Centre of a 125 mm castor wheel. The part runs on needle rollers and carries a bonded rubber ring, which in turn carries the tread (bore 86 mm, 36 mm wide).

Distances are from the wheel's middle plane, equal on both sides:
- Nine 4 x 34.8 mm steel rollers, outer circle 20.1 mm, need 0.05 mm of radial play. They roll directly on our part.
- An end cap on each side bears against us at 20 mm. Its skirt, 44.8 to 48.8 mm across, reaches in to 13.7 mm. At 15.5 mm it has a barb 49.8 mm across, which we must centre within 0.1 mm.

The load is 1,570 N rolling and 3,140 N standing. The bore must run true to the tread, and the rubber is cured hot. The rubber must not creep round or slide off, even if its bond weakens. We mould plastics up to 4 mm thick. 100,000 a year.

Rollers running directly on the part need a smooth, tough bore, and the shape suits moulding, so I choose injection-moulded PA6. The bore is 20.2 mm and is finished last with a single-point boring tool, after the rubber has cured and cooled, with the wheel centred on its tread. A reamer would follow the moulded hole and keep its runout. The hole is moulded at 19.2 mm, which leaves 0.5 mm a side to cut and a boss wall of 3.7 mm in the mould.

Solid, the hub would be far over 4 mm thick. I core it from both sides to a 3.2 mm boss wall, a 3.2 mm web and a rim 53 mm across, joined by twelve ribs of 2.2 mm. The boss is 40 mm long, so the end caps bear on it.

On each side the rim ends in a plain collar of 50 mm bore, which centres the cap's barb with 0.1 mm to spare. It has no catch for the barb: the mould encloses the rim on both sides, and a lip could not strip.

Twelve keys, 6 mm long and 3 mm high, stand around the rim at the parting line. They lock the rubber against turning and sliding.

The model, in CadQuery:

```python
"""Hub."""

from math import radians, tan
import cadquery as cq

DRAFT = 0.75
LEG_GAP = 45
SLEEVE_D = 12
LEAD_IN = 0.5
ROLLER_D = 4
ROLLER_PLAY = 0.05
ROLLER_R = (SLEEVE_D + ROLLER_D) / 2 + ROLLER_PLAY
BORE_R = ROLLER_R + ROLLER_D / 2 + ROLLER_PLAY
CAP_R = 24.5
SIDE_FLOAT = 1
CAP_WALL = 2
CAP_Z = (LEG_GAP - SIDE_FLOAT) / 2
BARB_Z = 15.5
BARB_H = 0.5
HUB_R, HUB_SIDE, HUB_WALL, HUB_RIBS, HUB_RIB_T = 26.5, 13.5, 3.2, 12, 2.2
RIM_R, RIM_Z = CAP_R + BARB_H, BARB_Z  # a plain collar on each side of the rim centres the cap by its barb
HUB_L = 2 * (CAP_Z - CAP_WALL)
KEYS, KEY_L, KEY_W, KEY_H = 12, 6, 3, 3

lean = tan(radians(DRAFT)) * RIM_Z
boss = BORE_R + HUB_WALL
hub = (
    cq.Workplane("XZ")
    .polyline([
        (BORE_R, 0), (HUB_R + lean, 0), (HUB_R, RIM_Z), (RIM_R, RIM_Z),
        (RIM_R, HUB_SIDE), (boss - lean / 2, HUB_SIDE), (boss - lean, HUB_L / 2),
        (BORE_R + LEAD_IN, HUB_L / 2), (BORE_R, HUB_L / 2 - LEAD_IN),
    ])
    .close()
    .revolve(360, (0, 0, 0), (0, 1, 0))
)

pocket_sketch = (
    cq.Sketch()
    .circle(HUB_R - HUB_WALL)
    .circle(boss, mode="s")
    .parray(HUB_R / 2, 0, 360, HUB_RIBS)
    .rect(HUB_R, HUB_RIB_T, mode="s")
    .reset()
    .vertices()
    .fillet(1)
)
pockets = (
    cq.Workplane("XY", origin=(0, 0, HUB_SIDE))
    .placeSketch(pocket_sketch)
    .extrude(HUB_WALL / 2 - HUB_SIDE, taper=DRAFT)
)

# keys that lock the rubber
key_sketch = (
    cq.Sketch()
    .parray(HUB_R, 0, 360, KEYS)
    .rect(2 * KEY_H, KEY_L)
    .reset()
    .vertices()
    .fillet(1)
)
keys = cq.Workplane("XY").placeSketch(key_sketch).extrude(KEY_W / 2)

result = hub.cut(pockets).union(keys).mirror("XY", union=True)
```
